Behind a mower's chassis hangs a box for its batteries and electrics, about 20 kg in all, exposed to rain and 2 g jolts; this part is its main shell, closed by separate end walls, and 600 are needed a year. From the middle of its lower front edge, the chassis offers a 20 mm deep ledge below and four M8 bolts at y ±284, 34 and 59 mm up; leads enter in 40 mm grommets at y ±280, 191 mm up; and two batteries, each 77 deep, 181 wide and 167 high, stand against a 7 mm pad on the front wall. The rear closes with a 2 mm cover, 611 × 220 mm, leaning 5.5 degrees, on a gasket squeezed to 2 mm and held by ten M5 screws in two rows 198 mm apart, and the box may be 616 mm wide over its ends. With y to the machine's left, the batteries' middles lie at y -8 and 173. The front wall also carries four pressed-in M6 studs for their strap and clamp, at y -113.5 and 278.5, 84 mm up, and at y -8 and 173, 187 mm up; the motor driver's two M5 screws at y -252 and -132, 140 mm up; and the control board's four M3 standoffs at y -268 and -142, 27 and 101 mm up. The contactor's two M5 screws come up through the floor at y -180 and -120, 76 mm behind the front face.

Four bends in one 2 mm DC01 sheet make the top, front wall, floor and two rear lips, so the top has no seam between its ends. The shell is 612 mm wide, which leaves 2 mm a side for the end walls.

It is 223 mm high, about 101 mm deep at the top and 122 at the bottom. The 22 mm lips carry the gasket and pressed-in M5 nuts, and lie 4 mm in from the cover's outer face, for gasket and cover. Between them the opening is 179 mm, so a 167 mm battery passes upright.

The contents' weight acts about 60 mm behind the chassis. At 2 g that is 392 N × 60 mm = 23.5 N m, which tips the box about its lower front edge, while the ledge takes the weight. The bolts share it by their height above that edge: about 150 N on each upper one and 86 N on each lower one.

Holes for studs, standoffs and switchgear are laser cut in the flat, with four 6 mm drains in the floor.

The model, in build123d:

```python
"""Box body."""

import math
from build123d import *

RIGHT, LEFT = SIDES = (-1, 1)
THIN = 2
CLEAR = {3: 3.4, 4: 4.5, 5: 5.5, 6: 6.6, 8: 9, 10: 11, 12: 13}  # clearance holes
FRAME_Y = 308
TAIL_X = -332
BOX_TOP, BOX_BOTTOM, BOX_TOP_DEPTH, BOX_LEAN, BOX_LIP = 471, 248, 105, 5.5, 22
BOX_H = BOX_TOP - BOX_BOTTOM
BOX_BOLTS = [(s * 284, z) for s in SIDES for z in (282, 307)]
GROMMET_Y, GROMMET_Z, GROMMET_HOLE = 280, 439, 40
PANEL_SCREWS = [(x, y) for x in range(-280, 281, 140) for y in (-99, 99)]
GASKET_SQUEEZED = 2
DRAINS, DRAIN_D = [(x, s * 290) for x in (-364, -440) for s in SIDES], 6
BATTERY = (77, 181, 167)
BATTERY_YS = (-8, 173)
STRAP_Z = 332
CLAMP_STUD_UP = 18
DRIVER_Y = -192
DRIVER_Z = 388
DRIVER_PITCH = 120
BOARD_AT = (-205, 312)
BOARD_HOLES = (126, 74)
CONTACTOR_AT, CONTACTOR_PITCH = (-408, -150), 60
STRAP_BOLT_YS = [y + s * (BATTERY[1] / 2 + 15) for s, y in zip(SIDES, BATTERY_YS)]


def polar(r, degrees):
    return r * math.cos(math.radians(degrees)), r * math.sin(math.radians(degrees))


def grid(width, height, x=0, y=0):
    return [(x + a * width / 2, y + b * height / 2) for a in SIDES for b in SIDES]


def outline(*corners):
    """A polygon; a corner (x, y, r) is rounded."""
    with BuildSketch() as shape:
        Polygon(*[corner[:2] for corner in corners], align=None)
        for x, y, r in (corner for corner in corners if len(corner) == 3):
            fillet(shape.vertices().sort_by_distance((x, y, 0))[0], r)
    return shape.sketch


def folded(t, *middle):
    """The section of a sheet, t thick, that is folded along its middle line."""
    points = [Vector(p) for p in middle]
    runs = [(b - a).normalized() for a, b in zip(points, points[1:])]
    left, right = [], []
    for point, before, after in zip(points, runs[:1] + runs, runs + runs[-1:]):
        across = Vector(-before.Y - after.Y, before.X + after.X) * (t / 2 / (1 + before.dot(after)))
        turn = before.cross(after).Z
        for side, sign in ((left, 1), (right, -1)):
            corner = point + across * sign
            side.append((corner.X, corner.Y, t if turn * sign > 0 else 2 * t) if abs(turn) > 1e-6 else (corner.X, corner.Y))
    return outline(*left, *reversed(right))


CLINCH_NUTS = {5: (8.7, 2, 6.4), 6: (11, 4, 8.7)}  # body, height, hole
STANDOFF_D = 4.2
BOX_Y, LIP_SUNK = FRAME_Y - THIN, THIN + GASKET_SQUEEZED


def box_back(z, inset=0):
    lean = math.radians(BOX_LEAN)
    return inset / math.cos(lean) - BOX_TOP_DEPTH - (BOX_H - z) * math.tan(lean), z


PANEL = Plane((box_back(BOX_H / 2)[0], 0, BOX_H / 2), (0, -1, 0), (-polar(1, BOX_LEAN)[0], 0, polar(1, BOX_LEAN)[1]))
BATTERY_TOP = BOX_BOTTOM + THIN + BATTERY[2]
BATTERY_STUDS = [(y, STRAP_Z) for y in STRAP_BOLT_YS] + [(y, BATTERY_TOP + CLAMP_STUD_UP) for y in BATTERY_YS]
STANDOFFS = grid(*BOARD_HOLES, *BOARD_AT)
BOX_WALL_HOLES = [(y, z, CLEAR[8]) for y, z in BOX_BOLTS] + [(s * GROMMET_Y, GROMMET_Z, GROMMET_HOLE) for s in SIDES] + [(y, z, 6) for y, z in BATTERY_STUDS]
BOX_WALL_HOLES += [(DRIVER_Y + s * DRIVER_PITCH / 2, DRIVER_Z, CLEAR[5]) for s in SIDES] + [(y, z, STANDOFF_D) for y, z in STANDOFFS]
CONTACTOR_SCREWS = [(CONTACTOR_AT[0], CONTACTOR_AT[1] + s * CONTACTOR_PITCH / 2) for s in SIDES]

t, lip = THIN, LIP_SUNK + THIN / 2
with BuildPart() as box:
    extrude(Plane.XZ * folded(t, box_back(BOX_H - BOX_LIP, lip), box_back(BOX_H - t / 2, lip), (-t / 2, BOX_H - t / 2), (-t / 2, t / 2), box_back(t / 2, lip), box_back(BOX_LIP, lip)), BOX_Y, both=True)
    for y, z, d in BOX_WALL_HOLES:
        with Locations(Plane.YZ * Location((y, z - BOX_BOTTOM))):
            Hole(d / 2, t)
    with Locations(*[(x - TAIL_X, y, t) for x, y in CONTACTOR_SCREWS]):
        Hole(CLEAR[5] / 2, t)
    with Locations(*[(x - TAIL_X, y, t) for x, y in DRAINS]):
        Hole(DRAIN_D / 2, t)
    with Locations(*[PANEL.offset(-LIP_SUNK) * Location(at) for at in PANEL_SCREWS]):
        Hole(CLINCH_NUTS[5][2] / 2, t)

result = box.part
```
